- First piece between a robot's tool flange and the stem that carries a 3D scanner. Datum: the flange's face; distances run away from the robot.
- Flange to ISO 9409-1-40-4-M6: 25 H7 bore 6 mm deep, four M6 on a 40 mm circle at 45°, and a 6 mm dowel on the same circle at 90° that stands 8 mm out.
- Stem: its foot lands 34 mm from the datum, with a 52 mm spigot 6 mm long. Four M6 on a 64 mm circle, at 0° and every 90°, reach 12 mm into the hub.
- Round the flange stands a fixed bracket whose screw heads reach 3.5 mm past the datum, between 27.5 and 35 mm radius. The hub turns in front of them.
- Peak loads: 100 N m tilting, 45 N m turning.
- The scanner comes off often; the hub stays on.
- 200 a year.

The hub has to be narrow at the robot and wide at the stem. It starts at 52 mm in diameter and steps out to 76 mm only 5 mm from the flange, which leaves 1.5 mm to the bracket's fixed screw heads.

All main faces are round and share one axis, so it is turned from 6061-T6 and then drilled from both ends. A 5 mm spigot centres it in the flange.

The front is bored out to 52 mm, down to 17 mm from the flange. This pocket centres the stem and lets a straight key reach the four flange screws, whose heads are sunk below its floor. They have 10 mm of metal under them. At 100 N m the outer two carry about 1.2 kN each, far below an M6's clamp force.

At 76 mm outside, the stem's threads have 2.35 mm of wall on either side. They are tapped 14 mm deep for the 12 mm of screw, and hold stainless wire inserts, M6 x 12, whose outer thread is 7.3 mm. Bare aluminium would keep 3 mm of wall, but it wears each time the scanner comes off and would strip in the end. The inserts' tangs are broken off, as the screws end close to them.

The part in FreeCAD (millimetres):

```python
"""Adapter hub."""

import math

import FreeCAD as App
import Part
from FreeCAD import Vector


def polar(radius, angle):
    return radius * math.cos(math.radians(angle)), radius * math.sin(math.radians(angle))


def ring(diameter, count, first=0):
    """Places on a bolt circle."""
    return [polar(diameter / 2, first + 360 * k / count) for k in range(count)]


LEAD_IN = 0.5
SLIP = 0.04
PITCH = {3: 0.5, 4: 0.7, 5: 0.8, 6: 1, 8: 1.25, 10: 1.5, 12: 1.75, 16: 2}
HEAD = {3: 5.5, 4: 7, 5: 8.5, 6: 10, 8: 13, 10: 16, 12: 18, 16: 24}
CLEAR = {3: 3.4, 4: 4.5, 5: 5.5, 6: 6.6, 8: 9, 10: 11, 12: 13.5, 16: 17.5}
FLANGE_PCD = 40  # ISO 9409-1-40-4-M6
FLANGE_SCREWS, FLANGE_PIN = ring(FLANGE_PCD, 4, 45), [(0, FLANGE_PCD / 2)]
HUB_D = 76
HUB_FACE = 34
STEM_D = 52
STEM_SCREWS = ring(64, 4)


def cylinder(d, a, b, spot=(0, 0)):
    """A cylinder along z from level a to level b."""
    return Part.makeCylinder(d / 2, abs(b - a), Vector(*spot, a), Vector(0, 0, math.copysign(1, b - a)))


def blind(d, drill, spare, a, b, spots):
    way = math.copysign(1, b - a)
    end = b + way * spare
    tip = drill / 2 * math.tan(math.radians(20))
    return [
        cylinder(d, a, b, s).multiFuse([
            cylinder(drill, b, end, s),
            Part.makeCone(drill / 2, 0, tip, Vector(*s, end), Vector(0, 0, way)),
        ])
        for s in spots
    ]


def insert_tapped(m, a, b, spots):
    """Blind threads for wire inserts from a to b; the tap drill runs three pitches further."""
    return blind(m + 1.3 * PITCH[m], m + 0.3 * PITCH[m], 3 * PITCH[m], a, b, spots)


def reamed(d, a, b, spots):
    return blind(d, d - 0.2, 1.5, a, b, spots)


def counterbored(m, top, seat, end, spots):
    head = HEAD[m] + (2 if m > 6 else 1 if m > 4 else 1.5)
    return [cylinder(CLEAR[m], seat, end, s).fuse(cylinder(head, top, seat, s)) for s in spots]


def turned(start, outer, inner, corners, edge=LEAD_IN):
    """A turned body along z from start: outer and inner steps (diameter, from z, to z), corners (diameter, z) chamfered."""
    steps = []
    for d, to in outer:
        steps.append(cylinder(d, start, to))
        start = to
    body = steps[0].multiFuse(steps[1:])
    for d, since, to in inner:
        body = body.cut(cylinder(d, since, to))
    body = body.removeSplitter()
    rims = [
        e for e in body.Edges
        if isinstance(e.Curve, Part.Circle)
        and any(abs(e.Curve.Radius - d / 2) < 1e-4 and abs(e.Curve.Center.z - z) < 1e-4 for d, z in corners)
    ]
    return body.makeChamfer(edge, rims)


# mates with ISO 9409-1-40-4-M6
part = turned(
    -5,
    [(25 - SLIP, 0), (52, 5), (HUB_D, HUB_FACE)],
    [(STEM_D, 17, HUB_FACE)],
    [(25 - SLIP, -5), (52, 0), (HUB_D, 5), (HUB_D, HUB_FACE), (STEM_D, HUB_FACE)],
)
part = part.cut(counterbored(6, 17, 10, 0, FLANGE_SCREWS))
part = part.cut(reamed(6, 0, 9, FLANGE_PIN))
part = part.cut(insert_tapped(6, HUB_FACE, HUB_FACE - 14, STEM_SCREWS))  # for stainless wire inserts M6 x 12

result = part
Part.show(result)
```
